Front housing of a toy gear motor. All distances are from its mounting face, along the axis.

It carries the output hub, 7.2 mm across at 9.1 mm and slightly thinner toward the face, turning at up to 400 rpm. Behind the hub run two sets of three acetal planets, module 0.4, 18 teeth, tip 7.9 mm, on a 6.0 mm orbit. They run at 10.4 to 12.7 mm and 14.6 to 16.9 mm on discs 16 mm across. Each set needs a fixed ring of 48 teeth.

A beam is pinned to the face by two pins 8.0 mm either side of the axis, in either of two directions at right angles. Shanks are 4.7 mm, collars 5.9 mm, and the lips open from 6.9 to 7.8 mm.

A sleeve with a 21.8 mm bore slides on from behind as far as 13 mm. It has a window on two opposite sides, 4.4 mm wide, from 15.0 to 17.2 mm. The side frames leave 24.2 mm across. Stall torque is 0.11 N·m.

One piece can hold the bearing, the ring teeth and the pin holes true to each other, so all three are moulded together in nylon, which runs well against acetal planets.

The ring runs from 10.0 to 17.6 mm and serves both sets. Its teeth are 18.6 mm across at the tips and 20.2 mm at the roots. The spigot around them is 21.7 mm, to enter the sleeve, so only about 0.7 mm of wall is left behind the roots. The output bore is 7.4 mm at its inner end and tapers with the hub, 0.2 mm clear.

Four 4.9 mm holes stand a quarter turn apart at 8 mm. At stall two pins share 0.11 / 0.016 = 7 N each. Side windows from 7.0 to 8.1 mm let the pins' lips open. Four 3.6 mm holes between them core out the thick front.

Two barbs, 4 mm wide, snap into the sleeve's windows. The core forms the ring, and slides form the windows and barbs.

CAD program (build123d, mm):

```python
"""Motor nose. Mounting face, output bearing and the ring gear of both stages."""

import math
from build123d import *

PITCH = 8.0
DRAFT = 0.6
SLOPE = math.tan(math.radians(DRAFT))
BEAM_T = 7.8
HOLE_D = 4.9
RECESS_D, RECESS_H = 6.2, 0.8
PRESSURE = 20
SIDES = (1, -1)
CATCH = 0.5
MOTOR_D = 23.8
NOSE_L, SPIGOT_D, FACE_T, CORING_D = 13.0, 21.7, 9.0, 3.6
BARB_W, BARB_AT, BARB_L = 4.0, 15.2, 1.8
FINE_MODULE = 0.4
RING_TEETH = 48
RING_TIP_D = 18.6
RING_ROOT_D = 20.2
FINE_THINNING = 0.04
RUNNING_PLAY = 0.2
DISC_D = 16.0
HUB_D = 7.2
RING_FROM, RING_TO = 10.0, 17.6


def polar(radius, angle):
    return radius * math.cos(math.radians(angle)), radius * math.sin(math.radians(angle))


def gear_sketch(module, teeth, tip_d, root_d, thinning, full_root=False):
    """Involute teeth, the first on +X; under the base circle the flanks run radially, or parallel for a full root."""
    pitch_r = module * teeth / 2
    base_r = pitch_r * math.cos(math.radians(PRESSURE))

    def involute(radius):
        roll = math.acos(min(base_r / radius, 1))
        return math.tan(roll) - roll

    def half(radius):
        return math.degrees((math.pi * module / 2 - thinning) / (2 * pitch_r) + involute(pitch_r) - involute(radius))

    root_r, tip_r = root_d / 2, tip_d / 2
    foot_r = max(base_r, root_r)
    flank = (foot_r, (foot_r + tip_r) / 2, tip_r)
    with BuildSketch() as tooth:
        with BuildLine():
            for way in SIDES:
                ThreePointArc(*(polar(r, way * half(r)) for r in flank))
                foot = polar(foot_r, way * half(foot_r))
                Polyline((0, 0), *[(0, foot[1])] * full_root, foot)
            ThreePointArc(polar(tip_r, -half(tip_r)), (tip_r, 0), polar(tip_r, half(tip_r)))
        make_face()
        Circle(root_r - 0.2, mode=Mode.SUBTRACT)
    with BuildSketch() as gear:
        Circle(root_r)
        with PolarLocations(0, teeth):
            add(tooth.sketch)
    return gear.sketch


ring = gear_sketch(FINE_MODULE, RING_TEETH, RING_ROOT_D, RING_TIP_D, -FINE_THINNING)
with BuildPart() as nose:
    with BuildSketch(Plane.XZ):
        bearing = (HUB_D + RUNNING_PLAY) / 2
        Polygon((bearing - FACE_T * SLOPE, 0), (MOTOR_D / 2 - NOSE_L * SLOPE, 0), (MOTOR_D / 2, NOSE_L), (SPIGOT_D / 2, NOSE_L),
                (SPIGOT_D / 2 - (RING_TO - NOSE_L) * SLOPE, RING_TO), (DISC_D / 2 + 0.8, RING_TO), (DISC_D / 2 + 0.4, FACE_T), (bearing, FACE_T), align=None)
    revolve(axis=Axis.Z)
    extrude(Pos(Z=RING_FROM) * ring, RING_TO - RING_FROM, mode=Mode.SUBTRACT)
    with PolarLocations(PITCH, 4):
        Cylinder(HOLE_D / 2, 2 * BEAM_T, mode=Mode.SUBTRACT)
        Cylinder(RECESS_D / 2, 2 * RECESS_H, mode=Mode.SUBTRACT)
    with PolarLocations(PITCH, 4, start_angle=45):
        Cylinder(CORING_D / 2, 2 * BEAM_T, mode=Mode.SUBTRACT)
    with BuildSketch(Plane.XY.offset(BEAM_T - RECESS_H)):
        with PolarLocations(MOTOR_D / 2, 4):
            SlotCenterToCenter(MOTOR_D - 2 * PITCH, RECESS_D)
    extrude(amount=RECESS_H + 0.3, mode=Mode.SUBTRACT)
    with BuildSketch(Plane.XZ):
        Polygon((SPIGOT_D / 2 - 0.4, BARB_AT), (SPIGOT_D / 2 + CATCH, BARB_AT), (SPIGOT_D / 2 + CATCH, BARB_AT + 0.4), (SPIGOT_D / 2 - 0.4, BARB_AT + BARB_L), align=None)
        mirror(about=Plane.YZ)
    extrude(amount=BARB_W / 2, both=True)

result = nose.part
```
